The pinion that meets a dial indicator's rack needs a rear bearing plate. Use the dial's centre as x, y zero, and the movement plate's rear face as z zero, counting rearward.

The pinion's arbor stands at (-3.605, -9.220) and runs in a ruby jewel, 2.5 mm across and 1 mm thick. Two posts stand at (-11, -2) and (-13, -7). Each has a shoulder at z = 11, a spigot of 3.165 × 0.8 mm and an M2 screw with a head 4 mm across and 1.6 mm high. The plunger, 3.98 mm wide along x = 0, has its rear surface at z = 10.5. The case's cover is at z = 14, and its bore has a radius of 20 mm. Gear forces stay below 1.4 N. We make 2,000 movements a year.

Depth is tight: between the post shoulders at z = 11 and the cover at 14 there must also be room for 1.6 mm screw heads. A plate 1 mm thick leaves 0.4 mm behind them and matches the jewel, which then sits flush. It passes 0.5 mm behind the plunger.

The outline is the triangle through the three centres, widened by 3 mm with round corners. That leaves 1.8 mm of brass round the jewel and 1 mm beyond the screw heads.

The post holes are 3.2 mm, an easy slide on the spigots. The jewel's seat is 2.48 mm, for a light press of 0.02 mm.

It is laser-cut from C260 brass sheet. The holes are then drilled and reamed in a jig, because their spacing decides whether the arbor stands square and the teeth mesh.

CAD program (CadQuery, mm):

```python
"""Pinion cock. x and y are the brief's; z runs forward from the cock's rear face, which lies at the brief's z = 12."""

from math import acos, cos, degrees, radians, sin
import cadquery as cq

TIGHT = 0.02
ARBORS_R = 9.9
MODULE = 0.3
PINION = 12
SHIFT = 0.35
RACK_LINE = 1.7
BRIDGE_T = 1
JEWEL_D = 2.5
PILLAR_SEAT = 3.2
COCK_PILLARS = [(-11, -2), (-13, -7)]


def turned(point, angle):
    a = radians(angle)
    return point[0] * cos(a) - point[1] * sin(a), point[0] * sin(a) + point[1] * cos(a)


def polar(radius, angle):
    return turned((radius, 0), angle)


RACK_ANGLE = -degrees(acos(-(RACK_LINE + MODULE * (PINION / 2 + SHIFT)) / ARBORS_R))
RACK_ARBOR = polar(ARBORS_R, RACK_ANGLE)
JEWEL_SEAT = JEWEL_D - TIGHT
outline = [RACK_ARBOR, *COCK_PILLARS]
jewels = [RACK_ARBOR]
pillars = COCK_PILLARS

plate = (
    cq.Workplane("XY")
    .polyline(outline)
    .close()
    .offset2D(3)
    .extrude(BRIDGE_T)
    .faces(">Z")
    .workplane(origin=(0, 0, 0))
    .pushPoints(jewels)
    .hole(JEWEL_SEAT)
    .pushPoints(pillars)
    .hole(PILLAR_SEAT)
)

result = plate
```
